Design the pinion that drives the curved arm of an X-ray stand through a toothed segment: module 5, pitch radius 750 mm, teeth outward. The gearbox is 100 mm square round its shaft, and its housing must clear the arm's back, at 765 mm radius, by 5 mm.

Measured along the shaft from its shoulder, the segment's teeth lie from −1 to 19 mm. A guard plate covers them from 19 to 21 mm, out to the tooth tips, and a fixed wall follows at 26 mm, with a 40 mm hole round the shaft. The shaft's seat is 22 mm in diameter and 24 mm long, with a 6 mm key, 21 mm long, and an M8 thread in its end for a screw and washer. Peak torque on the arm is 1,600 N m, reversing; make 150 a year.

The gearbox sets the size. Its axis must stand at least 765 + 5 + 50 = 820 mm from the arm's centre, which leaves a 70 mm pitch radius: 28 teeth of module 5.

The teeth are 18 mm wide, not the full length of the seat, because wider ones would run into the guard plate. They keep 1 mm from it and stay within the segment's width. A 44 mm hub carries on to 25 mm. It stands 1 mm past the shaft's end, so the washer clamps the pinion, and 1 mm short of the wall.

The tooth force is 1,600 / 0.75 = 2.1 kN, so the shaft carries 149 N m. The key then presses with 13.5 kN, about 260 MPa on its flank, which calls for 42CrMo4. The blank is turned, hobbed and broached. The teeth are induction-hardened, since in the arm's full sweep of 95° each meets the segment up to three times, and the segment's own teeth meet the pinion once. The bore is ground last.

The part in CadQuery (millimetres):

```python
"""Arc pinion."""

import math
import cadquery as cq

BOTH = (-1, 1)


def polar(radius, angle):
    return radius * math.cos(math.radians(angle)), radius * math.sin(math.radians(angle))


def slope(angle):
    return math.tan(math.radians(angle))


BACKLASH = 0.15
SHAFT_D = 22
PINION_WIDTH = 25
KEY_WIDTH, KEY_TOP = 6, 13.8  # DIN 6885
RACK_MODULE = 5
ARC_PINION_TEETH = 28
ARC_PINION_FACE = 18
PINION_HUB_D = 44


def gear_outline(module, teeth):
    """Involute teeth of 20 degrees, one of them on +x."""
    pitch_r, step = module * teeth / 2, 360 / teeth
    base, root, tip = pitch_r * math.cos(math.radians(20)), pitch_r - 1.25 * module, pitch_r + module
    involute = lambda r: math.tan(math.acos(base / r)) - math.acos(base / r)
    half = lambda r: math.degrees((math.pi * module / 2 - BACKLASH) / (2 * pitch_r) + involute(pitch_r) - involute(r))
    radii = [base + (tip - base) * f for f in (0, 0.15, 0.4, 0.7, 1)]
    nose = 0.2 * module
    flat = (math.pi * module / 2 + BACKLASH) / 2 - 1.25 * module * slope(20) - nose * slope(35)

    def rolled(angle):
        """Radius and half angle on the fillet that the hob's nose leaves."""
        travel = (pitch_r - root - nose) * slope(angle)
        x, y = root + nose - polar(nose, angle)[0], travel + polar(nose, angle)[1]
        return math.hypot(x, y), step / 2 - math.degrees(math.atan2(y, x) - (travel - flat) / pitch_r)

    fillet = [rolled(angle) for angle in (0, 35, 50, 60)]
    profile = cq.Workplane("XY").moveTo(*polar(root, fillet[0][1] - step))
    for k in range(teeth):
        rise, fall = ([polar(r, k * step + s * half(r)) for r in radii] for s in BOTH)
        foot, heel = ([polar(r, k * step + s * a) for r, a in fillet] for s in BOTH)
        profile = (
            profile.lineTo(*foot[0])
            .spline(foot[1:] + rise[:1], includeCurrent=True)
            .spline(rise[1:], includeCurrent=True)
            .lineTo(*fall[-1])
            .spline(fall[-2::-1], includeCurrent=True)
            .spline(heel[::-1], includeCurrent=True)
        )
    return profile.close()


hub = cq.Workplane("XY").circle(PINION_HUB_D / 2).extrude(PINION_WIDTH)
bore = cq.Workplane("XY").circle(SHAFT_D / 2).extrude(PINION_WIDTH)
keyway = cq.Workplane("XY").box(KEY_TOP, KEY_WIDTH, PINION_WIDTH, centered=(False, True, False))

result = (
    gear_outline(RACK_MODULE, ARC_PINION_TEETH)
    .extrude(ARC_PINION_FACE)
    .union(hub)
    .cut(bore)
    .cut(keyway)
)
```
